Needed: the end cap of a linear axis that houses the sliding carrier of the belt's idler pulley. Distances run from the joint with the body; heights from the body's centre line.

- Body: 46 mm square. Four M6 bolts on a 32.5 mm square, with heads 12.5 × 5 and an 8 mm sleeve 14.5 long under each. Two 3 mm dowels at ±8.5, 19.2 below centre, standing out 5.
- Carrier: 29.8 wide, 26.8 high, corner radius 6.4. Its flat back is at 44 and must be able to move 1.5 farther out. It has an M5 thread on the centre line.
- The belt pulls the carrier toward the body with up to 722 N. Tension is set and locked from outside.
- Outer face: takes ISO 15552 size 32 feet and flanges, centring bore 30 H11.
- Rubber stop: M3 screw, 18.5 up, entering 5.
- Cover strip: clamped on top by two M4 screws at ±9, 6.5 from the joint.
- Workshop dust; 300 a year.

The cap has to guide the carrier, hold 722 N and offer a standard mounting face. I mill it from square 6061-T6 bar and anodise it black; 300 a year doesn't pay for a casting tool.

The pocket is 30 × 27 mm, which gives the carrier 0.2 mm of play. Its 6.5 mm corners suit a long 12 mm cutter. It is 45.5 deep, just enough for the 1.5 mm of take-up, and in a 52 mm block that leaves 1.5 mm under the 5 mm deep bolt reliefs.

The 4 mm boss is cut to 30 d11, so a foot or flange slips over it. Boss and wall together are 10.5 thick. An M5 screw pulls the carrier from a 10 mm counterbore, with 4.2 mm of metal under its head: 722 N on 33 mm² is 22 MPa. Two M4 threads at ±9.5 mm take set screws that press on the carrier's back and lock it.

CAD program (FreeCAD, mm):

```python
"""Idler cap."""

import math
import FreeCAD as App
import Part
from FreeCAD import Vector

SIDE = 46  # body, caps and carriage
HALF = SIDE / 2
CORNER = 4
EDGE = 0.3  # broken edges at the seams
CAP_L = 52
THREAD = {2.5: (0.45, 2.9), 3: (0.5, 3.4), 4: (0.7, 4.5), 5: (0.8, 5.5), 6: (1, 6.6)}
DRILL_POINT = 118
DOWEL_D = 3
DOWEL_DEPTH = 5.5
REAM_STOCK, REAM_ROOM = 0.2, 0.6  # the pilot hole is so much smaller, and deeper
BOLT_SQUARE = 32.5
BOLTS = [(a * BOLT_SQUARE / 2, b * BOLT_SQUARE / 2) for a, b in ((1, 1), (-1, 1), (-1, -1), (1, -1))]
BOSS_D = 29.87
BOSS_H = 4
BOSS_R = 1
CROSS_W, RELIEF_H = 18, 5
RELIEF_R = (BOLT_SQUARE - CROSS_W) / 2
SLEEVE_L = 14.5
SLEEVE_HOLE = 8.2
BODY_DOWELS = [(-8.5, -19.2), (8.5, -19.2)]
POCKET_SKIN = 1.5  # between the corners of a pocket and the bolt reliefs
POCKET_DEPTH = CAP_L - RELIEF_H - POCKET_SKIN
IDLER_POCKET = (30, 27, POCKET_DEPTH)
POCKET_R = 6.5
BUMPER_Z = 18.5
STRIP_SCREW_X, STRIP_SCREW_Y = 9, 45.5
TAKE_UP_BORE_D, TAKE_UP_BORE_H = 10, 6.3
LOCK_SCREWS = [(-9.5, 0), (9.5, 0)]
UP = Vector(0, 0, 1)
DOWN = Vector(0, 0, -1)


def rounded_block(width, depth, height, radius):
    """A block centred on the z axis, standing on z = 0, with rounded upright edges."""
    block = Part.makeBox(width, depth, height, Vector(-width / 2, -depth / 2, 0))
    upright = [e for e in block.Edges if abs(e.CenterOfMass.z - height / 2) < 0.01]
    return block.makeFillet(radius, upright)


def point_of(d):
    return d / 2 / math.tan(math.radians(DRILL_POINT / 2))


def core_of(size):
    return round(size - THREAD[size][0], 2)


def drill_depth(size, depth):
    """A blind thread is drilled two pitches deeper."""
    return depth + 2 * THREAD[size][0]


# Holes start at origin and run along direction.
def bored(d, depth, origin, direction=DOWN):
    return Part.makeCylinder(d / 2, depth, origin, direction)


def drilled(d, depth, origin, direction=DOWN):
    point = Part.makeCone(d / 2, 0, point_of(d), origin + direction * depth, direction)
    return bored(d, depth, origin, direction).fuse(point)


def tapped(size, depth, origin, direction=DOWN):
    core = drilled(core_of(size), drill_depth(size, depth), origin, direction)
    return bored(size, depth, origin, direction).fuse(core)


def reamed(d, depth, origin, direction=DOWN):
    pilot = drilled(d - REAM_STOCK, depth + REAM_ROOM, origin, direction)
    return bored(d, depth, origin, direction).fuse(pilot)


def relief(x, y, z):
    """The relief round the bolt at x, y; it runs out past the block's corner."""
    a, b, inner, outer = math.copysign(1, x), math.copysign(1, y), CROSS_W / 2, HALF + 2
    corner = Vector(min(a * inner, a * outer), min(b * inner, b * outer), z - RELIEF_H)
    box = Part.makeBox(outer - inner, outer - inner, RELIEF_H, corner)
    inner_edge = [
        e for e in box.Edges
        if abs(e.CenterOfMass.x - a * inner) < 0.01 and abs(e.CenterOfMass.y - b * inner) < 0.01
    ]
    return box.makeFillet(RELIEF_R, inner_edge)


BUMPER_THREAD = 6.5
STRIP_THREAD = 6
IDLER_WALL = CAP_L + BOSS_H - IDLER_POCKET[2]

cap = rounded_block(SIDE, SIDE, CAP_L, CORNER)
cap = cap.makeChamfer(EDGE, [e for e in cap.Edges if e.CenterOfMass.z < 0.01])

# Centring boss and four bolt reliefs
boss = Part.makeCylinder(BOSS_D / 2, BOSS_H, Vector(0, 0, CAP_L))
boss = boss.makeFillet(BOSS_R, [e for e in boss.Edges if e.CenterOfMass.z > CAP_L + BOSS_H - 0.01])
cap = cap.fuse(boss)
for x, y in BOLTS:
    cap = cap.cut(relief(x, y, CAP_L))

cap = cap.cut(rounded_block(*IDLER_POCKET, POCKET_R))

holes = []
for x, y in BOLTS:
    seat = Vector(x, y, CAP_L - RELIEF_H)
    holes.append(bored(THREAD[6][1], CAP_L, seat))
    holes.append(bored(SLEEVE_HOLE, SLEEVE_L + 0.5, seat))
for x, y in BODY_DOWELS:
    holes.append(reamed(DOWEL_D, DOWEL_DEPTH, Vector(x, y, 0), UP))
holes.append(tapped(3, BUMPER_THREAD, Vector(0, BUMPER_Z, 0), UP))
for a in (-1, 1):
    holes.append(tapped(4, STRIP_THREAD, Vector(a * STRIP_SCREW_X, HALF, CAP_L - STRIP_SCREW_Y), Vector(0, -1, 0)))

top = Vector(0, 0, CAP_L + BOSS_H)
holes.append(bored(TAKE_UP_BORE_D, TAKE_UP_BORE_H, top))
holes.append(bored(THREAD[5][1], IDLER_WALL, top))
for x, y in LOCK_SCREWS:
    holes.append(bored(4, IDLER_WALL, top + Vector(x, y, 0)))

for hole in holes:
    cap = cap.cut(hole)

result = cap.removeSplitter()
Part.show(result)
```
